- Leads a fan's mixture of gas and air onto a ceramic burner plaque, and holds the plaque down.
- Datum: the plaque's centre, at the level of the cover's seat on the combustion chamber; z up.
- Plaque: 247 × 134 mm with corners of 21 mm radius, top face at z = 12.4. Press on its edge only.
- Chamber: six M5 threads at x = 0 and ±68, y = ±85. A gasket lies outside 261 × 148 mm, on a rim of 275 × 160 mm.
- Fan: seat at z = 40, outlet 28 mm wide at x = -68, y = -14. Its two M5 fixings are 58 mm apart on a 45° line through the outlet.
- A perforated sheet is to be fixed inside at z = 27.
- A 15 mm gas pipe passes upright at x = 18, y = 100.
- Heat from the burner; the flame may briefly light back inside.
- 30,000 a year.

A possible light-back rules out plastic, and heat would spoil a coating on plain steel. I use 1.5 mm stainless 304, drawn as one shell without seams.

The shell rises in two steps. The lower step surrounds the plaque, and its ledge at z = 12.4 bears on the plaque's edge. The upper step leaves 26 mm above the plaque for the mixture to spread, and its top at z = 40 is the fan's seat.

Walls slope by 20°, which eases the draw and gives the perforated sheet's tabs a face to be welded to. Inside bend radii are 3 mm or more, so the sheet doesn't tear.

The flange is 280 × 188 mm and covers gasket and screws. A notch of 11.5 mm radius clears the gas pipe by 4 mm. The outlet, the six screw holes and two 5 mm holes for clinched fan studs are pierced after drawing, so they stay round and in place.

The part in FreeCAD (millimetres):

```python
"""Burner cover."""

from math import cos, radians, sin, tan
import FreeCAD as App
import Part
from FreeCAD import Vector

T_BRACKET = 1.5
GAP = 1.6
M5_CLEAR = 5.5
XC, YC = -28, -124  # the plaque's centre in the whole product's coordinates, which FAN and GAS_Y share
BURNER_SCREWS = [(x, s * 85) for s in (-1, 1) for x in (-68, 0, 68)]
COVER_H = 40
COVER_SIZE = (280, 188)
PLAQUE = (247, 134, 12)
FELT_GAP = 2
DOME_SLOPE = 20
FAN = (-110, -124)
FAN_TURN = 45
FAN_OFFSET = -20
FAN_STUDS = 58
OUTLET_D = 28
GAS_D = 15
GAS_Y = -24
GAS_RUN = (GAS_Y - FAN[1]) / sin(radians(FAN_TURN))
GAS_X = FAN[0] + GAS_RUN * cos(radians(FAN_TURN))
PIPE_NOTCH = (GAS_X - XC, GAS_Y - YC)
FAN_SEAT = App.Placement(
    Vector(FAN[0] - XC, FAN[1] - YC, COVER_H), App.Rotation(Vector(0, 0, 1), FAN_TURN)
) * App.Placement(Vector(0, FAN_OFFSET, 0), App.Rotation())
FAN_HOLES = [(s * FAN_STUDS / 2, 0) for s in (-1, 1)]


def outline(size, r, z):
    """A rounded rectangle's wire at z."""
    x, y = size[0] / 2 - r, size[1] / 2 - r
    corners = [(x, y, 0), (-x, y, 90), (-x, -y, 180), (x, -y, 270)]
    arcs = [Part.makeCircle(r, Vector(cx, cy, z), Vector(0, 0, 1), a, a + 90) for cx, cy, a in corners]
    edges = []
    for arc, following in zip(arcs, arcs[1:] + arcs[:1]):
        edges += [arc, Part.makeLine(arc.Vertexes[-1].Point, following.Vertexes[0].Point)]
    return Part.Wire(edges)


def slab(size, r, z, height, taper):
    """A rounded rectangle extruded up from z, narrowing by taper a side."""
    less = height * tan(radians(taper))
    base = outline(size, r, z)
    top = outline((size[0] - 2 * less, size[1] - 2 * less), r - less, z + height)
    return Part.makeLoft([base, top], True, True)


def rim(part, z):
    """The edges that lie in the plane at z."""
    return [e for e in part.Edges if abs(e.CenterOfMass.z - z) < 0.01]


def ledge(part, z):
    """The flat face at z."""
    return [f for f in part.Faces if isinstance(f.Surface, Part.Plane) and abs(f.CenterOfMass.z - z) < 0.01][0]


def dome(off):
    """All that lies under the burner cover's inner face, or under a face off outside it."""
    slope, seat = DOME_SLOPE, PLAQUE[2] + FELT_GAP - GAP
    step = seat + off
    top = COVER_H - T_BRACKET + off

    def grow(z):
        return 2 * (off / cos(radians(slope)) + (seat - z) * tan(radians(slope)))

    lower = slab((PLAQUE[0] + 2.5 + grow(off), PLAQUE[1] + 2.5 + grow(off)), 22 + grow(off) / 2, off, step - off, slope)
    upper = slab((PLAQUE[0] - 17 + grow(step), PLAQUE[1] - 17 + grow(step)), 22 + grow(step) / 2, step, top - step, slope)
    body = Part.makeBox(340, 250, 10 + off, Vector(-170, -125, -10))
    body = body.fuse(lower).fuse(upper).removeSplitter()

    foot = [e for e in rim(body, off) if abs(e.CenterOfMass.x) < 160 and abs(e.CenterOfMass.y) < 115]
    flat = ledge(body, step)
    inner = [e for w in flat.Wires if not w.isSame(flat.OuterWire) for e in w.Edges]
    body = body.makeFillet(4.5 - off, foot + inner)
    body = body.makeFillet(3 + off, ledge(body, step).OuterWire.Edges)
    return body.makeFillet(8 + off, rim(body, top))


cover = (
    Part.Face(outline(COVER_SIZE, 10, 0))
    .extrude(Vector(0, 0, COVER_H))
    .common(dome(T_BRACKET))
    .cut(dome(0))
)

flange_holes = [Part.makeCylinder(M5_CLEAR / 2, T_BRACKET, Vector(x, y, 0)) for x, y in BURNER_SCREWS]
pipe_notch = Part.makeCylinder((GAS_D + 8) / 2, T_BRACKET, Vector(*PIPE_NOTCH, 0))
fan_holes = [Part.makeCylinder(OUTLET_D / 2, T_BRACKET, FAN_SEAT.multVec(Vector(0, 0, -T_BRACKET)))]
fan_holes += [
    Part.makeCylinder(5 / 2, T_BRACKET, FAN_SEAT.multVec(Vector(x, y, -T_BRACKET)))
    for x, y in FAN_HOLES
]

result = cover.cut([*flange_holes, *fan_holes, pipe_notch]).removeSplitter()
Part.show(result)
```
